Low in a hollow column, one part holds the motor, the lead screw's foot and the guide rods of a small lift. Datum: screw axis, x toward the column's front; mm.
- Screw: in a 6 × 15 × 5 ball bearing, with 150 N down and up to 300 N up.
- Rods: 8 mm, at y ±29, standing on this part.
- Motor: 42 square, hung below, pilot 22, four M3 on a 31 square. Its axis must move between x −25.1 and −27.8 to tension a belt above.
- Column: front wall's inner face at x 27.5, taking M4 screws at y ±27. A rib 6.5 wide at y 0, with a full round back, reaches back to x 21.25. Inside half width is 53 in front and 31 at x −47, but the front corners are rounded 16, so the front wall is flat only to y ±32. Screw ports of radius 3.7 run down the sides at x −22, y ±36.5. The rear wall is at x −50.5, and the circuit board's guide stands out from it to x −48.25.
- A circuit board's face at y −23.2 is held here by M3 screws at x −25 and −35.
- 1,400 a year.

The bearing seat, rod seats and motor slots must agree with each other, so one block of 6061-T6 is milled, with all of them cut from the same side.

It is 10 thick. That gives a 5 deep bearing seat above a 5 mm floor, 6 deep rod seats, and room for M4 threads in the front edge. The screw's 300 N acts 27.5 behind the front wall; with the edge screws 5 from the plate's corner they share 300 × 27.5 / 5 = 1,650 N.

Upward thrust is held by two M4 button heads at y ±10.4, which lap 0.9 over the bearing's outer ring. The motor's pilot and screws sit in slots 2.7 longer than wide, and the screw heads are sunk 3.5, so they end just below the top face. The front is notched 12 wide round the rib, and the narrow rear has a flat side for the board.

CAD program (FreeCAD, mm):

```python
"""Motor plate."""

import math
import FreeCAD as App
import Part
from FreeCAD import Vector

LEAD_IN = 0.4  # chamfer of the bearing seat and rod seats
SLIP = 0.02
OUTER_FIT = 0.015
PITCH = {2.5: 0.45, 3: 0.5, 4: 0.7, 5: 0.8, 6: 1, 8: 1.25}
CLEAR = {2.5: 2.9, 3: 3.4, 4: 4.5, 5: 5.5, 6: 6.6}
CARD_Y = -24
CARD_T = 1.6
CARD_SCREWS = (-35, -25)
FACE_X = 30
FACE_WALL = 2.5
INNER_X = FACE_X - FACE_WALL
RIB_AT, RIB_R = (24.5, 0), 3.25  # middle and radius of the round back of the column's rib
RIB_BACK = RIB_AT[0] - RIB_R
FACE_SCREW_Y = 27
ROD_D, ROD_Y, ROD_SEAT = 8, 29, 6
RODS = [(0, -ROD_Y), (0, ROD_Y)]
MOTOR_PLATE_T = 10
RETAINERS = [(0, -10.4), (0, 10.4)]  # two screw heads lap over the bearing's outer ring
MOTOR_X = -27.1
MOTOR_PILOT = 22
MOTOR_SQUARE = 31
MOTOR_HOLES = [(x, y) for x in (-MOTOR_SQUARE / 2, MOTOR_SQUARE / 2) for y in (-MOTOR_SQUARE / 2, MOTOR_SQUARE / 2)]
MOTOR_SINK, MOTOR_SLIDE = 3.5, (-0.7, 2)  # the motor slides in slots to tension its belt
SCREW_BEARING = (6, 15, 5)
UP = Vector(0, 0, 1)
OUTWARD = Vector(1, 0, 0)
RIGHT = Vector(0, -1, 0)


def facing(way, *points):
    """Places at these points whose z points that way."""
    return [App.Placement(Vector(*point), App.Rotation(UP, way)) for point in points]


def level(z, points, way=UP):
    return facing(way, *[(x, y, z) for x, y in points])


def outline(corners):
    """A flat outline through corners (x, y, radius)."""
    points, arcs = [Vector(x, y, 0) for x, y, _ in corners], []
    for before, corner, after, (*_, radius) in zip(points[-1:] + points, points, points[1:] + points[:1], corners):
        back, on = (before - corner).normalize(), (after - corner).normalize()
        half = back.getAngle(on) / 2
        length = radius / math.tan(half)
        middle = corner + (back + on).normalize() * (radius / math.sin(half) - radius)
        arcs.append((corner + back * length, middle, corner + on * length))
    edges = []
    for arc, following in zip(arcs, arcs[1:] + arcs[:1]):
        edges.append(Part.Arc(*arc).toShape())
        edges.append(Part.LineSegment(arc[2], following[0]).toShape())
    return Part.Face(Part.Wire(edges))


def both_sides(corners):
    """Corners listed from front to rear on the +y side, and their mirror images."""
    return corners + [(x, -y, radius) for x, y, radius in corners[::-1]]


def slab(flat, z0, z1):
    """Extrudes an outline from z0 to z1."""
    return flat.translated(Vector(0, 0, z0)).extrude(Vector(0, 0, z1 - z0))


def turned(points):
    """A solid of revolution about z through points (diameter, z)."""
    corners = [Vector(d / 2, 0, z) for d, z in points]
    profile = Part.Face(Part.makePolygon(corners + corners[:1]))
    return profile.revolve(Vector(0, 0, 0), UP, 360)


def holes(part, places, d, depth, lead=0):
    """Holes that go in against each place's z, with a 45 degree lead-in or countersink."""
    mouth = [(d + 2 * lead, 0.5), (d + 2 * lead, 0), (d, -lead)] if lead else [(d, 0.5)]
    cutter = turned([(0, -depth), (0, 0.5), *mouth, (d, -depth)])
    for place in places:
        part = part.cut(cutter.transformed(place.toMatrix()))
    return part


def pilot_depth(size, depth):
    return depth + math.ceil(3 * PITCH[size])


def tapped(part, places, size, depth):
    """Blind metric threads with their tap drill."""
    part = holes(part, places, size, depth)
    return holes(part, places, size - PITCH[size], pilot_depth(size, depth))


def plate_front(notch):
    """Corners of a plate's front, with a notch for the rib."""
    return [(notch, 6, 5.2), (INNER_X, 6, 0.8), (INNER_X, 31.5, 2), (18, 39, 8)]


PLATE_SIDE = -CARD_Y - CARD_T / 2
MOTOR_SCREWS = [(MOTOR_X + x, y) for x, y in MOTOR_HOLES]


def motor_slot(at, width):
    x0, x1 = at[0] + MOTOR_SLIDE[0], at[0] + MOTOR_SLIDE[1]
    y, r = at[1], width / 2
    a, b = Vector(x0, y - r, 0), Vector(x1, y - r, 0)
    c, d = Vector(x1, y + r, 0), Vector(x0, y + r, 0)
    return Part.Face(Part.Wire([
        Part.LineSegment(a, b).toShape(),
        Part.Arc(b, Vector(x1 + r, y, 0), c).toShape(),
        Part.LineSegment(c, d).toShape(),
        Part.Arc(d, Vector(x0 - r, y, 0), a).toShape(),
    ]))


plate = slab(outline(both_sides([*plate_front(RIB_BACK - 0.5), (-9, 39, 6), (-13, PLATE_SIDE, 6), (-47.5, PLATE_SIDE, 4)])), 0, MOTOR_PLATE_T)
plate = holes(plate, level(MOTOR_PLATE_T, [(0, 0)]), SCREW_BEARING[1] - OUTER_FIT, SCREW_BEARING[2], LEAD_IN)
plate = holes(plate, level(MOTOR_PLATE_T, [(0, 0)]), 12, MOTOR_PLATE_T)
plate = holes(plate, level(MOTOR_PLATE_T, RETAINERS), 4, MOTOR_PLATE_T)
plate = holes(plate, level(MOTOR_PLATE_T, RODS), ROD_D + SLIP, ROD_SEAT, LEAD_IN)
plate = plate.cut(slab(motor_slot((MOTOR_X, 0), MOTOR_PILOT + 0.1), 0, MOTOR_PLATE_T))
for at in MOTOR_SCREWS:
    plate = plate.cut(slab(motor_slot(at, CLEAR[3]), 0, MOTOR_PLATE_T))
    plate = plate.cut(slab(motor_slot(at, 6), MOTOR_PLATE_T - MOTOR_SINK, MOTOR_PLATE_T))
plate = tapped(plate, facing(OUTWARD, *[(INNER_X, y, MOTOR_PLATE_T / 2) for y in (-FACE_SCREW_Y, FACE_SCREW_Y)]), 4, 11)
plate = tapped(plate, facing(RIGHT, *[(x, -PLATE_SIDE, MOTOR_PLATE_T / 2) for x in CARD_SCREWS]), 3, 7.5)

result = plate
Part.show(result)
```
